Hoses leave the hollow column of a felling head through an opening in each side wall, 84 mm wide and 80 mm high. Snow and twigs slide down the wall and would fall in. A small roof is wanted over each opening, on the flat outer face, starting 2 mm above its upper edge. The hoses come out sideways, slope downward and move as the head tilts, so they must not meet a sharp corner. There is no load beyond a knock from a branch. With two per head, that makes 80 a year.

A strip as wide as the opening, 84 mm, covers it from edge to edge. It stands out 14 mm, enough to throw what slides down the wall clear of the upper edge, yet short enough that branches have little to catch.

I cut it by laser from 6 mm S355. It welds to the wall along its straight rear edge, and at that thickness a knock will not fold so short a ledge. The two outer corners are rounded to 10 mm for the hoses' sake. The piece is symmetrical and flat, so one shape serves both sides and nothing has to be bent.

CAD program (CadQuery, mm):

```python
"""Gate lip. Sheds snow and twigs over the opening for the hoses."""

import cadquery as cq

HOSE_GATE_SIZE = (84, 80)
GATE_LIP = 14
GATE_LIP_T = 6

result = (
    cq.Workplane("XY")
    .box(HOSE_GATE_SIZE[0], GATE_LIP, GATE_LIP_T, centered=(True, False, False))
    .edges("|Z and >Y")
    .fillet(10)
)
```
